Beyond the upper ends of a panel's live 480 V bars, the steel back of the box has to be shielded in case lugs and wires are added there. Take the datum on the centre line at the box's back, level with two 4.2 mm screws at ±96 mm. The bars end 16 mm above it. The shield joins on to a plastic tray that ends 19 mm above the datum; for 25 mm below the datum and all the way up, the tray's underside is raised 1.7 mm off the box. The tray's back is 166 mm wide there, and its side walls lean out slightly to flanges whose rear faces lie 21.5 mm in front of the box. Steel rails leave 243 mm between them. No load acts on the part; 20,000 a year are needed.

This is a shallow trough of constant section with no load, so sheet is enough and a mould is not needed. PC V0 sheet, 1.5 mm thick, fits the 1.7 mm space under the tray with 0.2 mm to spare. It is die-cut flat and folded hot along four straight lines, with 1.5 mm inside radii.

The trough is 169.4 mm wide outside, hence 166.4 inside, and its sides lean out 1.3 mm so that it nests round the tray. Its flanges lie against the backs of the tray's flanges and are 204.4 mm across, well inside the rails.

The length is 72 mm: 23 mm below the screws, where it laps behind the tray, and 49 above. That carries it 33 mm past the bar ends. One 4.6 mm hole in each flange lets the tray's own screws hold it, so it needs no fasteners of its own.

The part in CadQuery (millimetres):

```python
"""End barrier. Laps behind the back insulator and shields the box beyond the bar ends. Origin: its top end, at the back of the box."""

import math

import cadquery as cq

INCH = 25.4
TAPPING_CLEAR = 4.6
SIDES = (-1, 1)
ROW_PITCH = INCH
COVERS, COVER_ROWS = 5, 3
ROWS = COVERS * COVER_ROWS
STACK_LENGTH = ROWS * ROW_PITCH
STACK_BOTTOM = 243
STACK_TOP = STACK_BOTTOM + STACK_LENGTH
RAIL_DEPTH = 24
WALL = 2.5
BARRIER_BACK, BARRIER_WIDTH, BARRIER_TOP = 169.4, 204.4, 709
BARRIER_T, BARRIER_BEND, BARRIER_LEAN = 1.5, 1.5, 1.3
BARRIER_LENGTH = 72
PAN_T = WALL
PAN_SCREW_X = 96
PAN_SCREW_OFFSET = 36
BARRIER_SIDE, BARRIER_FLANGE = (BARRIER_BACK - BARRIER_T) / 2, RAIL_DEPTH - PAN_T - BARRIER_T / 2

# Half the sheet's thickness, mitred at the bends
BEND_ANGLE = math.atan2(BARRIER_FLANGE - BARRIER_T / 2, BARRIER_LEAN)
MITRE = BARRIER_T / 2 * math.tan(BEND_ANGLE / 2)

# Right half of the section (x, z), from the middle outward and back
BARRIER_HALF = [
    (BARRIER_SIDE - MITRE, BARRIER_T),
    (BARRIER_SIDE + BARRIER_LEAN - MITRE, BARRIER_FLANGE + BARRIER_T / 2),
    (BARRIER_WIDTH / 2, BARRIER_FLANGE + BARRIER_T / 2),
    (BARRIER_WIDTH / 2, BARRIER_FLANGE - BARRIER_T / 2),
    (BARRIER_SIDE + BARRIER_LEAN + MITRE, BARRIER_FLANGE - BARRIER_T / 2),
    (BARRIER_SIDE + MITRE, 0),
]

BARRIER_HOLES = [(s * PAN_SCREW_X, STACK_TOP + PAN_SCREW_OFFSET - BARRIER_TOP) for s in SIDES]

barrier = (
    cq.Workplane("XZ")
    .polyline(BARRIER_HALF + [(-x, z) for x, z in reversed(BARRIER_HALF)])
    .close()
    .extrude(BARRIER_LENGTH)
)

# Inside of the bends, then outside
barrier = barrier.edges("|Y and (not (<Z or >Z or <X or >X))").fillet(BARRIER_BEND)
barrier = barrier.edges("|Y and (<Z or >Z) and (not (<X or >X))").fillet(BARRIER_BEND + BARRIER_T)

holes = (
    cq.Workplane("XY")
    .pushPoints(BARRIER_HOLES)
    .circle(TAPPING_CLEAR / 2)
    .extrude(RAIL_DEPTH)
)

result = barrier.cut(holes)
```
